A breaker shows its position in a window 38 mm wide and 24 mm high. When it is open, a moving green flag fills the window; when it closes, the flag swings away and must uncover a fixed red surface. That surface is this part. It hangs from the underside of the breaker's case, where two 6.3 mm tapping screws come down from above, 30 mm apart. From the point midway between them, the window's centre is 81 mm down and its front face 33 mm forward; the back of the flag sweeps past 26 mm forward. The flag's arm comes forward from behind the red surface and swings past under it, with its top 104 mm down. The red should fill the window for someone looking 30° from the side. The case jolts at each operation. 600 a year, indoors.

A bent strip of 2 mm DC01, painted red, is mount and target in one. Its foot lies under the case with two 5 mm pilot holes, 30 mm apart, so the screws cut their own threads and need no nuts inside the mechanism.

The leg hangs with its face 21 mm forward, which leaves 5 mm to the moving flag and puts the red 12 mm behind the window's front.

Looking 30° from the side shifts the view by 12 × tan 30° = 7 mm. The leg is therefore 54 mm wide, 8 mm more than the window at each side. It ends 99 mm down, 6 mm below the window's lower edge and 5 mm above the flag's arm, and above the window it runs on up to the foot.

The shape needs one bend and a laser-cut rectangle, with no tooling.

The model, in build123d:

```python
"""Closed target. It hangs behind the position flag, which uncovers it when the breaker is closed; the origin is under the case's top, between its screws"""

from build123d import *

T = 2  # sheet; every bend has an inside radius of one thickness
SCREW_PILOT = 5
CASE_Z = (440, 950)
CASE_T = 3
FLAG_AT = (2, 866)
FLAG_WINDOW = (38, 24)
Z = Vector(0, 0, 1)
DOWN = (Align.CENTER, Align.CENTER, Align.MAX)
CUT = Mode.SUBTRACT


def holes(places, d, depth=3 * T, datum=(0, 0, 0)):
    """Holes that run back from each place; datum is where the piece's origin lies among them."""
    with Locations(*[Pos(-Vector(datum)) * place for place in places]):
        Cylinder(d / 2, depth, align=DOWN, mode=CUT)


def outline(*corners):
    """A sketch through corners (x, y), or (x, y, radius) where they are rounded."""
    with BuildSketch(mode=Mode.PRIVATE) as shape:
        Polygon(*[corner[:2] for corner in corners], align=None)
        for x, y, *radius in corners:
            if radius:
                fillet(shape.vertices().sort_by_distance((x, y, 0))[0], radius[0])
    return shape.sketch


def prism(sketch, length, plane=Plane.XY, mode=Mode.ADD):
    extrude(plane * sketch, length, dir=plane.z_dir, mode=mode)


def folded(points, t, length, plane=Plane.XY, radius=None):
    """A folded section along its middle line, drawn out along the plane's normal."""
    line = [Vector(*point) for point in points]
    ways = [(b - a).normalized() for a, b in zip(line, line[1:])]
    sides = {1: [], -1: []}
    for point, before, after in zip(line, [ways[0], *ways], [*ways, ways[-1]]):
        mitre, turn = Z.cross(before + after) / (1 + before.dot(after)), before.cross(after).Z
        for side, corners in sides.items():
            corner = point + mitre * side * t / 2
            corners.append((corner.X, corner.Y, (radius or t) + t * (turn * side < 0))[: 3 if abs(turn) > 1e-6 else 2])
    prism(outline(*sides[-1], *sides[1][::-1]), length, plane)


TARGET_AT = (FLAG_AT[0], 12, CASE_Z[1] - CASE_T)
TARGET_SCREWS = [Pos(TARGET_AT) * Pos(x, 0, CASE_T) for x in (-15, 15)]


def raised(places, height):
    return [place * Pos(0, 0, height) for place in places]


wide, drop = FLAG_WINDOW[0] + 16, CASE_Z[1] - FLAG_AT[1] + FLAG_WINDOW[1] / 2 + 3
with BuildPart() as target:
    folded([(10, -T / 2), (-20, -T / 2), (-20, -drop)], T, wide, Plane.YZ.offset(-wide / 2))
    holes(raised(TARGET_SCREWS, -CASE_T), SCREW_PILOT, datum=TARGET_AT)

result = target.part
```
